The electrical cabinet of a transfer cart, 300 mm deep and 274 mm high without its lid, hangs by its two ends. This is the end wall that also holds the filter fan. From the middle of the wall's lower edge: a hanger bar above has two M10 threads, 220 mm apart across the depth and 30 mm out from the wall, and the bar's near edge is 5 mm out. The fan's body is 92 mm square, centred 79 mm toward the cabinet's back and 67 mm up, and must blow through a heat sink. Its grille lies outside, with four M4 screws on a 106 mm square, and must come off from outside. The cabinet weighs up to 70 kg. The hall is dusty. 60 a year are needed.

Wall and hanging ear are one piece of 2 mm DC01 sheet, laser-cut and folded once, so no weld carries the cabinet at the bend. The ear turns outward at the top, 60 mm wide over the full 300 mm, with two 11 mm holes for the M10 bolts.

Half the cabinet is 343 N. The ear hangs from its bolt heads, whose edges lie 22 mm from the wall, so it bends under 7.5 N m. Even if only 120 mm of its width works, that is 94 MPa, so 2 mm holds.

The fan's window is 93 mm square, 1 mm over its body, with 4 mm corners. Two millimetres of sheet is too thin to tap for M4, and loose nuts would need a hand inside. Four 5.4 mm holes therefore take self-clinching nuts, and the fan comes off from outside. The outline's edges are broken by 0.4 mm, and the wall is powder-coated with the cabinet.

The part in FreeCAD (millimetres):

```python
"""Cabinet end."""

import FreeCAD as App
import Part
from FreeCAD import Vector

EDGE_BREAK = 0.4  # on the cut edges that a hand meets
WHEEL_D = 400
AXLE_Z = WHEEL_D / 2
SEAT_H = 118
SEAT_T = 48
GIRDER_Z = AXLE_Z + SEAT_H + SEAT_T
CABINET_D = 300
CABINET_FRONT = -1000
CABINET_Z = 70
SHEET_T, SHEET_R, WINDOW_R, EAR_W, EAR_PITCH, CABINET_HANGER = 2, 2, 4, 60, 220, (50, 20)
FILTER_AT = (-771, 137)
FILTER_FAN = (92, 25)
FILTER_SCREWS = 106
CLINCH_HOLE = 5.4
CABINET_TOP = GIRDER_Z - CABINET_HANGER[1] - SHEET_T
CABINET_H = CABINET_TOP - CABINET_Z
CABINET_X = CABINET_FRONT + CABINET_D / 2
CLEARANCE = {3: 3.4, 4: 4.5, 5: 5.5, 6: 6.6, 8: 9, 10: 11, 12: 13.5, 16: 17.5}
TOL = 0.01


def grid(pitch, at=(0, 0)):
    return [(at[0] + i * pitch[0] / 2, at[1] + j * pitch[1] / 2) for i, j in ((-1, -1), (1, -1), (1, 1), (-1, 1))]


def bend_edge(box, x, z):
    """The edge of a box along Y at x, z."""
    return [e for e in box.Edges if e.CenterOfMass.isEqual(Vector(x, 0, z), TOL)]


def cut_edges(sheet, t):
    """Where the sides of a sheet meet its cut faces."""
    edges = []
    for edge in sheet.Edges:
        c = edge.CenterOfMass
        at_cut = abs(c.y) > CABINET_D / 2 - TOL or c.z < TOL or c.x > EAR_W - TOL
        if at_cut and edge.Length > t + TOL:
            edges.append(edge)
    return edges


FILTER_WINDOW = FILTER_FAN[0] + 1


def filter_openings():
    y, z = CABINET_X - FILTER_AT[0], FILTER_AT[1] - CABINET_Z
    start, depth = -2 * SHEET_T, 3 * SHEET_T
    window = Part.makeBox(
        depth, FILTER_WINDOW, FILTER_WINDOW, Vector(start, y - FILTER_WINDOW / 2, z - FILTER_WINDOW / 2)
    )
    window = window.makeFillet(WINDOW_R, [e for e in window.Edges if e.BoundBox.XLength > SHEET_T])
    holes = [
        Part.makeCylinder(CLINCH_HOLE / 2, depth, Vector(start, hole_y, hole_z), Vector(1, 0, 0))
        for hole_y, hole_z in grid((FILTER_SCREWS, FILTER_SCREWS), (y, z))
    ]
    return [window] + holes


# Bent sheet: the outside of the bend less the inside
outside = Part.makeBox(EAR_W + SHEET_T, CABINET_D, CABINET_H, Vector(-SHEET_T, -CABINET_D / 2, 0))
outside = outside.makeFillet(SHEET_R + SHEET_T, bend_edge(outside, -SHEET_T, CABINET_H))
inside = Part.makeBox(EAR_W + 1, CABINET_D + 2, CABINET_H - SHEET_T + 1, Vector(0, -CABINET_D / 2 - 1, -1))
inside = inside.makeFillet(SHEET_R, bend_edge(inside, 0, CABINET_H - SHEET_T))
wall = outside.cut(inside)
wall = wall.makeChamfer(EDGE_BREAK, cut_edges(wall, SHEET_T))

ear_holes = [
    Part.makeCylinder(CLEARANCE[10] / 2, 3 * SHEET_T, Vector(EAR_W / 2, y, CABINET_H - 2 * SHEET_T))
    for y in (-EAR_PITCH / 2, EAR_PITCH / 2)
]
wall = wall.cut(ear_holes + filter_openings())

result = wall
Part.show(result)
```
